On a bench-top manipulator, the drives' leads meet the control cabinet's cables on the base plate. This part holds the sockets there. Three are needed, for one machine a year.

- Holds four M12 feed-through sockets in a row. Each has an M16 x 1.5 body thread 12 mm long and a 19 mm hexagon that bears on the front face. Its tail reaches 20 mm behind that face.
- 15 mm plugs go on at front and back, and are tightened by hand.
- Stands on the flat base plate, which has two blind M4 threads 56 mm apart, 28 mm behind the socket face.
- One of the three takes an earth strap with an M4 ring terminal.
- A cabinet cable may be tugged with 100 N.
- Dry, indoors.

Four sockets need an upright face and two screws need a foot, which is what a standard angle gives. I saw 120 mm from 40 x 40 x 6 aluminium angle, then drill and tap it.

The sockets sit 28 mm apart, leaving 13 mm between 15 mm plugs for fingers. They screw straight into M16 x 1.5 threads in the 6 mm wall. Their centres are 24 mm up, so the underside of a rear plug is at 16.5 mm and passes over the M4 screw heads, whose tops are at 10 mm.

A straight 100 N tug bends the upright at the foot with 100 × 18 = 1,800 N mm. Even if only a 28 mm strip carried it, that is about 11 MPa.

The foot has two 4.5 mm clearance holes on the base's threads, with a tapped M4 midway between them for the earth terminal.

The model, in OpenSCAD:

```openscad
// Connector bracket.

$fn = 96;

CLEAR_M4 = 4.5;

// 40 x 40 x 6 angle
PANEL_L = 120;
PANEL_W = 40;
PANEL_T = 6;
PANEL_SCREW = [28, 28];
PANEL_EARTH = [0, 28];

SOCKET_PITCH = 28;
SOCKET_H = 24;
SOCKET_THREAD = 16;

PANEL_HOLES = [for (s = [-1, 1]) [s * PANEL_SCREW[0], PANEL_SCREW[1]]];
SOCKET_HOLES = [for (k = [0:3]) [(k - 1.5) * SOCKET_PITCH, SOCKET_H]];

eps = 0.01;

// Goes down from z = 0, open at both ends
module bore(d, depth) {
    translate([0, 0, -depth - eps])
        cylinder(d = d, h = depth + 2 * eps);
}

module at(points) {
    for (p = points)
        translate(p) children();
}

module angle() {
    rotate([90, 0, 90])
        linear_extrude(PANEL_L, center = true)
            union() {
                square([PANEL_W, PANEL_T]);
                square([PANEL_T, PANEL_W]);
            }
}

module bracket() {
    difference() {
        angle();

        rotate([90, 0, 0])
            at(SOCKET_HOLES) bore(SOCKET_THREAD, PANEL_T);  // M16 x 1.5

        translate([0, 0, PANEL_T]) {
            at(PANEL_HOLES) bore(CLEAR_M4, PANEL_T);
            at([PANEL_EARTH]) bore(4, PANEL_T);  // M4
        }
    }
}

bracket();
```
